A water monitor has two powered swivels, pan and tilt. Design one wheel that serves both: 300 a year.

It sits on a 70 mm spigot with a 3 × 3 key standing 1.2 proud, between two bearings 44 apart whose inner rings are 77 outside. It goes in through a 90 mm bore. Heights count from the worm's plane, which is 14 above the lower bearing.

The worm is hardened steel, single start, module 1.5, 24 mm reference diameter, with its axis 54.1 from the wheel's. The ratio is 56. Torque is 33 N m, with peaks of 60, in grease.

The wheel also ends the travel. A fixed bolt, its 5.5 mm dog reaching in to radius 40.5 at height 25, must be free from −205 to −95 degrees from the key for pan, and from 40 to 95 for tilt. A proximity switch at the same height, with its face at radius 45 and a range of 2 mm on all metals, passes −250 to −140 degrees from the key for pan, and −5 to 50 for tilt; it must see where home lies.

Against a hardened worm I choose phosphor bronze, turned from tube. The pitch radius is 42.1, so a tooth sees 60 / 0.0421 = 1.4 kN at peak. To carry that, the 12 mm rim is hollowed round the worm and plunge-hobbed; the worm then bears along a line, where straight teeth would touch at a point.

The rim is 89 across and passes the 90 mm bore. The hub, 76 across and 44 long, also spaces the two bearings and stays within their inner rings.

At height 25 stands a flange, 88 across and 8 wide, with two gaps milled in it. One gives pan its 110 degrees, the other tilt its 55, both widened for the dog. Flange on one side and gap on the other is also what the switch reads.

The keyway clocks gaps to spigot. It reaches radius 36.5 and leaves 1.5 of hub.

The model, in FreeCAD:

```python
"""Worm wheel. Throated and plunge-hobbed, so that the worm bears along a line. Its hub spaces the two bearings, and the key clocks its two limit gaps: one for pan, one for tilt."""

import math
import FreeCAD as App
import Part
from FreeCAD import Vector

SIDES = (-1, 1)
EDGE = 0.5  # lead-in chamfer of turned pieces
SEAT_GRIP = 0.02  # interference of the wheel's bore on the spigot
PAN_POSE = -15
PAN_RANGE = 55
TILT_POSE = 35
TILT_RANGE = (30, 85)
SWIVEL_BEARING = (70, 90, 10, 77)
SWIVEL_BEARINGS_Z = (-24, 30)
COLLAR_D = 76
WHEEL_KEY = (3, 3, 1.8)
WHEEL_KEYS_AT = (270, 90)
MODULE = 1.5
WHEEL_TEETH = 56
PRESSURE = 20
BACKLASH = 0.15
WORM_D = 24
WORM_WHEEL_W = 12
LEAD_ANGLE = math.degrees(math.asin(MODULE / WORM_D))
WORM_LEAD = math.pi * MODULE / math.cos(math.radians(LEAD_ANGLE))
WORM_X = (WORM_D + WHEEL_TEETH * WORM_LEAD / math.pi) / 2
WHEEL_PITCH_R, WHEEL_BORE = WORM_X - WORM_D / 2, SWIVEL_BEARING[0] - SEAT_GRIP
THROAT_R, WORM_WHEEL_D = WORM_D / 2 - MODULE, 89  # the rim is hollowed round the worm
LIMIT_D, LIMIT_Z, LIMIT_W, LIMIT_CORNER = 88, 25, 8, 2.2  # a flange on the worm wheel, with a gap for each axis
LIMIT_AT = 135
LIMIT_DOG = (5.5, 4)
LIMIT_GAPS = [[LIMIT_AT - WHEEL_KEYS_AT[0] + PAN_POSE + s * PAN_RANGE for s in SIDES], [LIMIT_AT - WHEEL_KEYS_AT[1] + end - TILT_POSE for end in TILT_RANGE]]  # from the keyway
SEAM_AT = 21 * 180 / WHEEL_TEETH  # the seam of the rim and flange lies in a tooth gap and a limit gap
ORIGIN, Z_AXIS = Vector(0, 0, 0), Vector(0, 0, 1)


def half_section(*points):
    """The section to revolve about Z, from (diameter, z) corners."""
    corners = [Vector(d / 2, 0, z) for d, z in points]
    return Part.Face(Part.makePolygon(corners + corners[:1]))


def keyway_top(d, key):
    return d / 2 + key[1] - key[2] + 0.3


COLLAR_Z = SWIVEL_BEARINGS_Z[1] + SWIVEL_BEARING[2]


def worm_wheel_blank():
    start, end = SWIVEL_BEARINGS_Z[0] + SWIVEL_BEARING[2], SWIVEL_BEARINGS_Z[1]
    corners = [(0, start)]
    z = start
    for d, top in [(COLLAR_D, -WORM_WHEEL_W / 2), (WORM_WHEEL_D, WORM_WHEEL_W / 2), (COLLAR_D, LIMIT_Z - LIMIT_W / 2),
                   (LIMIT_D, LIMIT_Z + LIMIT_W / 2), (COLLAR_D, end)]:
        corners += [(d, z), (d, top)]
        z = top
    corners.append((0, end))
    blank = half_section(*corners).revolve(ORIGIN, Z_AXIS, 360)
    blank = blank.cut(Part.makeTorus(WORM_X, THROAT_R)).rotated(ORIGIN, Z_AXIS, SEAM_AT)

    # bore with its lead-ins
    mouth = WHEEL_BORE + 2 * EDGE
    bore = half_section((0, start), (mouth, start), (WHEEL_BORE, start + EDGE),
                        (WHEEL_BORE, end - EDGE), (mouth, end), (0, end))
    return blank.cut(bore.revolve(ORIGIN, Z_AXIS, 360))


def hobbed_flank(z, side):
    """One flank of a tooth gap at height z: its corner at the root, and three points at which the hob's thread touches it as hob and wheel roll together."""
    slope, rise = math.tan(math.radians(PRESSURE)), WORM_LEAD / (2 * math.pi)

    def on_hob(reach):
        return side * (WORM_LEAD / 4 + BACKLASH / 2 + (WORM_D / 2 - math.hypot(reach, z)) * slope) + rise * math.atan2(z, reach)

    def on_wheel(reach):
        r = math.hypot(reach, z)
        contact = (reach - WORM_D / 2) / (side * slope * reach / r + rise * z / r ** 2)
        roll = App.Rotation(Z_AXIS, math.degrees((on_hob(reach) - contact) / WHEEL_PITCH_R))
        return roll.multVec(Vector(WORM_X - reach, contact, z))

    root, foot = (math.sqrt((WORM_D / 2 + depth * MODULE) ** 2 - z ** 2) for depth in (1.25, 1))
    rim = WORM_X - WORM_WHEEL_D / 2
    return Vector(WORM_X - root, on_hob(root), z), on_wheel(foot), on_wheel((foot + rim) / 2), on_wheel(rim)


def hobbed_gap():
    sections = []
    for k in range(-2, 3):
        z = k * (WORM_WHEEL_W + EDGE) / 4
        left, right = (hobbed_flank(z, s) for s in SIDES)
        sections.append(Part.Wire([
            Part.LineSegment(right[1], right[0]).toShape(),
            Part.LineSegment(right[0], left[0]).toShape(),
            Part.LineSegment(left[0], left[1]).toShape(),
            Part.Arc(left[1], left[2], left[3]).toShape(),
            Part.LineSegment(left[3], right[3]).toShape(),
            Part.Arc(right[3], right[2], right[1]).toShape(),
        ]))
    return Part.makeLoft(sections, True)


def limit_gap(start, end):
    """The room that the limit bolt's dog sweeps between two angles."""
    reach, floor = LIMIT_D / 2 + 6, COLLAR_D / 2 + 0.2
    half_dog = LIMIT_DOG[0] / 2
    z = LIMIT_Z - LIMIT_W / 2

    def flank(angle, side):
        """One side of the gap, from its outer end through the rounded corner to the floor."""
        y = side * (half_dog - LIMIT_CORNER)
        centre = Vector(math.sqrt((floor + LIMIT_CORNER) ** 2 - y ** 2), y, 0)
        inward = centre * (-1 / centre.Length)
        outward = Vector(0, side, 0)
        points = [Vector(math.sqrt(reach ** 2 - half_dog ** 2), side * half_dog, 0),
                  centre + outward * LIMIT_CORNER,
                  centre + (outward + inward).normalize() * LIMIT_CORNER,
                  centre + inward * LIMIT_CORNER]
        turn = App.Rotation(Z_AXIS, angle)
        return [turn.multVec(p) + Vector(0, 0, z) for p in points]

    a, b = (flank(angle, side) for angle, side in zip((start, end), SIDES))
    middle = math.radians((start + end) / 2)
    floor_middle, reach_middle = (Vector(r * math.cos(middle), r * math.sin(middle), z) for r in (floor, reach))
    outline = Part.Wire([
        Part.LineSegment(a[0], a[1]).toShape(),
        Part.Arc(a[1], a[2], a[3]).toShape(),
        Part.Arc(a[3], floor_middle, b[3]).toShape(),
        Part.Arc(b[3], b[2], b[1]).toShape(),
        Part.LineSegment(b[1], b[0]).toShape(),
        Part.Arc(b[0], reach_middle, a[0]).toShape(),
    ])
    return Part.Face(outline).extrude(Vector(0, 0, LIMIT_W))


wheel = worm_wheel_blank()
tooth_gap = hobbed_gap()
wheel = wheel.cut([tooth_gap.rotated(ORIGIN, Z_AXIS, (2 * i + 1) * 180 / WHEEL_TEETH) for i in range(WHEEL_TEETH)])
wheel = wheel.cut(Part.makeBox(keyway_top(SWIVEL_BEARING[0], WHEEL_KEY), WHEEL_KEY[0], 2 * COLLAR_Z,
                               Vector(0, -WHEEL_KEY[0] / 2, -COLLAR_Z)))
for gap in LIMIT_GAPS:
    wheel = wheel.cut(limit_gap(*gap))

result = wheel
Part.show(result)
```
